This board closes the rear of a tea-tool drawer and also works as its stop in both directions. Heights are from the drawer's underside.

- Drawer: 345.5 wide outside, in an opening 103 high.
- Sides: 14 thick and 101 high. Each has three dovetails at its end, 8 thick from the outer face, 9.8 long, 19.7 wide at the tip and 14.8 at the root, centred at 16, 48 and 80. They enter from the drawer's sides.
- Bottom: 6 thick, centred at 16, reaching 5.5 into this board.
- Closing: the board's rear face meets a fixed rail that stands up to 12 high.
- Opening: a catch hangs down to 88 at mid-width and must hold the drawer at a 100 N tug.
- Air must escape as the drawer closes.
- Humidity from 30 to 70%; 300 a year.

The catch and the air gap set the height. At 96 mm the board overlaps the catch by 8 mm and leaves a 7 mm slot above it for air.

It is cherry, 16 mm thick, with the grain across the drawer. The 100 N tug at mid-span gives 100 x 317 / 4 = 7,900 N·mm, about 2 MPa over the full section.

Three sockets at each end are routed 10 mm deep from the inner face, which leaves 6 mm of wood behind them. They widen from 15 to 20 mm with depth, so the sides cannot be pulled out forwards. The cutter rounds their inner ends to a 6 mm radius, past the 8 mm that the tails fill, so small voids stay hidden there. A 2 mm chamfer at the mouth clears the rounded roots of the tails.

The groove for the bottom is 6.6 wide and 6 deep. It runs straight through, because its ends come out in the lowest sockets.

CAD program (OpenSCAD, mm):

```openscad
// Drawer back, lying on its rear face: the inner face is at z = 0, and heights from the drawer's underside run along y.

$fn = 96;

LEFT = -1;
RIGHT = 1;
WIDTH = 800;
POST_W = 35;
POST_X = (WIDTH - POST_W) / 2;
BAY_W = POST_X - POST_W;
SHEET_PLAY = 0.6;
DRAWER_PLAY = 1;
DRAWER_W = BAY_W - 2 * DRAWER_PLAY;
SIDE_T = 14;
BACK_T = 16;
BACK_H = 96;
BOTTOM_T = 6;
// half-blind dovetails
TAIL_ZS = [16, 48, 80];
TAIL_W = 20;
TAIL_L = 10;
TAIL_T = 8;
TAIL_ANGLE = 14;
SOCKET_R = 6;
SOCKET_CHAMFER = 2;
FLARE = tan(TAIL_ANGLE);

thickness = BACK_T;
height = BACK_H;
eps = 0.01;

sockets = [for (side = [LEFT, RIGHT], z = TAIL_ZS) [side * DRAWER_W / 2, z]];
mouth_r = SOCKET_R - TAIL_L * FLARE + SOCKET_CHAMFER;

module board() {
    translate([-DRAWER_W / 2, 0, -thickness])
        cube([DRAWER_W, height, thickness]);
}

// Rounded block with sloping sides, its corner radius going from r1 to r2
module flared_block(h, r1, r2) {
    hull()
        for (x = [-TAIL_T, TAIL_T], y = [-1, 1] * (TAIL_W / 2 - SOCKET_R))
            translate([x, y, 0])
                cylinder(h = h, r1 = r1, r2 = r2);
}

module socket() {
    translate([0, 0, -TAIL_L])
        flared_block(TAIL_L, SOCKET_R, mouth_r - SOCKET_CHAMFER);
    translate([0, 0, -SOCKET_CHAMFER])
        flared_block(SOCKET_CHAMFER + eps, mouth_r - SOCKET_CHAMFER, mouth_r + eps);
}

module bottom_groove() {
    groove_w = BOTTOM_T + SHEET_PLAY;
    groove_depth = SIDE_T - TAIL_T;
    translate([-DRAWER_W / 2 - eps, TAIL_ZS[0] - groove_w / 2, -groove_depth])
        cube([DRAWER_W + 2 * eps, groove_w, groove_depth + eps]);
}

difference() {
    board();
    for (p = sockets)
        translate(p)
            socket();
    bottom_groove();
}
```
